- This is the tubular wall of a filter housing for acids and alkalis. It unscrews downward and must bring the used cartridge with it.
- Datum: the sealing face of the filter head; depths are downward.
- Head: a female M100 x 3 thread, 20 mm deep. In the face lies an O-ring, in a groove 86.4 to 93 mm across. Liquid enters through a 12 mm hole centred 35 mm from the axis.
- Cartridge: 68 mm across. Two sprung lugs reach out to 85 mm and catch upward at 10.1 mm. It stands on the bowl's floor, 273 mm down, and its spigot reaches 14 mm up into the head. The shoulder under the spigot, 52 mm across, then touches the head's face.
- Floor: a PP cup, 100 mm outside and 84 mm inside, closes the lower end at 263 mm. That joint must be as tight and clean as the wall.
- Pressure: 5.5 bar when a pump stalls.
- Liquids: KOH, HCl, HF, H2O2; no bare metal.
- A cabinet wall stands 68 mm from the axis.
- 80 are wanted each year.

Thick-walled PP pipe already has nearly the right shape, so little is cut away. PP also resists the liquids and can be welded to the PP floor. The pipe is turned, grooved and threaded.

- **Bore:** 84 mm keeps the inlet hole open, which reaches 41 mm from the axis, and leaves 8 mm round the cartridge.
- **Upper end:** the rim is flat from 84 to 96 mm and covers the whole O-ring. A short taper below it leads the thread into the head.
- **Locking groove:** 1 mm deep, from 8 to 16 mm down. The lugs snap in, and its upper edge then pulls the cartridge out as the bowl comes down. If the groove started at 10 mm and the wall ended at 263 mm, that edge would be only 0.1 mm above the lugs, less than turning and welding can hold over the length down to the floor: in a bowl that came out shorter, the lugs wouldn't snap in and the cartridge would stay in the head.
- **Length:** the wall ends at 264 mm, 1 mm lower than the brief has the joint. At 263 mm, a bowl that came out shorter would press the cartridge's shoulder against the head, which can hold the rim off the O-ring; that is squeezed by only 0.5 mm, so acid could leak out. The extra 1 mm gives the shoulder 1 mm of play and the lugs 3.1 mm, so the bowl may come out up to 1 mm short. The spigot still reaches 13 mm into the head, and bowl and cartridge come off with a drop of 37 mm. The floor's designer is asked to place the cup 1 mm lower; its shape stays the same.
- **Strength:** the wall is 8 mm thick. Between groove and thread root 5.2 mm remain, and the hoop stress there is 0.55 x 43 / 5.2 = 4.5 MPa, low for PP.
- **Lower end:** a 7 mm bevel forms half of a V. The 1 mm root left inside is melted too, so the weld goes through the whole wall.

The part in OpenSCAD (millimetres):

```openscad
// Filter bowl. The cartridge locks into its groove, so that both come off together.

$fn = 180;

BOWL_THREAD = 100;
BOWL_BORE = 84;
BOWL_DEPTH = 274;  // leaves the cartridge, 273 long below its shoulder, 1 mm of play
BOWL_SEAM = 10 - BOWL_DEPTH;
BOWL_VEE = 7;
LOCK_GROOVE_D = 86;
LOCK_GROOVE_Z = [-16, -8];  // the lugs' top lies at -11.1

difference() {
    rotate_extrude()
        polygon([
            [BOWL_BORE / 2, 0],
            [BOWL_THREAD / 2 - 2, 0],
            [BOWL_THREAD / 2, -5],
            [BOWL_THREAD / 2, BOWL_SEAM + BOWL_VEE],
            [BOWL_THREAD / 2 - BOWL_VEE, BOWL_SEAM],
            [BOWL_BORE / 2, BOWL_SEAM]
        ]);

    translate([0, 0, LOCK_GROOVE_Z[0]])
        cylinder(d = LOCK_GROOVE_D, h = LOCK_GROOVE_Z[1] - LOCK_GROOVE_Z[0]);
}
```
